- Last gear of a small solar toy's drive: it turns the front axle at 278 rpm, 3.6 times slower than its driver.
- Datum: the toy's middle plane, on the axle's axis.
- Driver: nylon pinion, 10 teeth, module 0.5, 20 degrees, profile shift +0.3, 11.5 mm away. Root radius 1.875 mm, tip radius 3.075 mm; its teeth are thinned by 0.06 mm for backlash, and below the base circle their flanks run straight toward the centre. The bearings may let the centres close by 0.225 mm.
- A crown gear on the driver's shaft passes beside this gear; its teeth begin 1.72 mm from the datum.
- Axle: 2 mm wire, knurled to 2.1 mm over the crests for 7 mm each way.
- Two eccentrics, one each side, have necks 4.2 mm wide that end 5.3 mm from the datum. Each sends a dog, 1.3 mm wide, in to 3.7 mm. Both dogs must point the same way.
- Torque: 1.5 mN m running, 3.4 stalled. No grease.
- 100,000 a year.

Ratio and centres fix the teeth: 36 at module 0.5. The small driver is shifted by +0.3, so this gear takes -0.3 and the centres stay at 11.5 mm. Its tips come to 18.7 mm, which leaves 0.275 mm at the driver's roots, just more than the bearings can use up.

The rest of the mesh needs more room than ordinary teeth give. With those, thinned by 0.06 mm like the driver's, the driver's tips have only 11.5 - 3.075 - 8.225 = 0.2 mm at this gear's roots, and the 0.12 mm of backlash is gone once the centres close by 0.18 mm. The corners of this gear's tips meet the driver's straight root flanks sooner still, at 0.145 mm, when two teeth stand astride the line of centres. So the wheels could bind before the bearings' 0.225 mm is used up. This gear's teeth are therefore another 0.1 mm thinner and its roots 0.05 mm deeper, at a radius of 8.175 mm. With the centres 0.225 mm closer, the corners then stand 7.3 degrees from the middle of the driver's tooth space, which is 7.6 degrees wide each way there; they bear 0.248 mm and the roots 11.5 - 3.075 - 8.175 = 0.25 mm. The backlash is 0.22 mm and lasts until the centres are 0.35 mm closer.

The tooth load is only 3.4 mN m / 9 mm = 0.4 N. A face of 2 mm is plenty, and it passes the crown's teeth with 0.72 mm to spare. Acetal runs dry against nylon.

What needs length is the grip on the wire. The hub is 4.2 mm thick and 9.8 mm long, with a bore of 1.97 mm for the knurl to bite into. Each end has one notch, 1.4 mm wide and 1.2 deep, on the same side, so the eccentrics can only go on in phase.

All teeth lie in one half of the mould, which keeps them free of a parting line. The gate is on a hub end, where 0.4 mm is free for its stub.

The part in CadQuery (millimetres):

```python
"""Axle gear."""

import math
import cadquery as cq

DRAFT = 1
LEAD_IN = 0.3
AXLE_D = 2
AXLE_GRIP = 0.03
MODULE, PRESSURE_ANGLE, BACKLASH = 0.5, 20, 0.12
GEAR_TEETH = 36
STEP_SHIFT = 0.3
GEAR_THINNER, GEAR_DEEP_ROOT = 0.1, 0.05  # off this gear's teeth and roots, as the bearings may let the centres close by 0.225
GEAR_W, GEAR_HUB_D, GEAR_HUB_L = 2, 4.2, 9.8
DOG_W, DOG_DEEP, DOG_PLAY = 1.3, 1.2, 0.1  # each eccentric has one dog, and the gear's hub one notch at each end: they go home only in phase


def cos(degrees):
    return math.cos(math.radians(degrees))


def tan(degrees):
    return math.tan(math.radians(degrees))


def spur(teeth, shift, deeper=0, thinner=0):
    """Outline of an involute wheel with a tooth on +x."""
    pitch = MODULE * teeth / 2
    base, root, tip = pitch * cos(PRESSURE_ANGLE), pitch - MODULE * (1.25 - shift) - deeper, pitch + MODULE * (1 + shift)
    thickness = MODULE * (math.pi / 2 + 2 * shift * tan(PRESSURE_ANGLE)) - BACKLASH / 2 - thinner

    def involute(angle):
        return math.tan(angle) - angle

    def flank(r, tooth, side):
        half = thickness / 2 / pitch + involute(math.radians(PRESSURE_ANGLE)) - involute(math.acos(min(base / r, 1)))
        angle = 2 * math.pi * tooth / teeth + side * half
        return r * math.cos(angle), r * math.sin(angle)

    middle = (base + tip) / 2
    wheel = cq.Workplane("XY").moveTo(*flank(root, 0, -1))
    for k in range(teeth):
        if k:
            wheel = wheel.lineTo(*flank(root, k, -1))
        wheel = (
            wheel.lineTo(*flank(base, k, -1))
            .threePointArc(flank(middle, k, -1), flank(tip, k, -1))
            .lineTo(*flank(tip, k, 1))
            .threePointArc(flank(middle, k, 1), flank(base, k, 1))
            .lineTo(*flank(root, k, 1))
        )
    return wheel.close()


def make_axle_gear():
    hub = (
        cq.Workplane("XY")
        .circle(GEAR_HUB_D / 2)
        .extrude(GEAR_HUB_L / 2, taper=DRAFT)
        .mirror("XY", union=True)
    )
    z = (GEAR_HUB_L - DOG_DEEP) / 2
    notches = (
        cq.Workplane("XY")
        .pushPoints([(0, 0, -z), (0, 0, z)])
        .box(GEAR_HUB_D, DOG_W + DOG_PLAY, DOG_DEEP, centered=(False, True, True))
    )
    return (
        spur(GEAR_TEETH, -STEP_SHIFT, deeper=GEAR_DEEP_ROOT, thinner=GEAR_THINNER)
        .extrude(GEAR_W / 2, both=True)
        .union(hub)
        .faces(">Z")
        .workplane(origin=(0, 0, 0))
        .hole(AXLE_D - AXLE_GRIP)
        .faces("<Z or >Z")
        .edges(cq.selectors.RadiusNthSelector(0))
        .chamfer(LEAD_IN)
        .cut(notches)
    )


result = make_axle_gear()
```
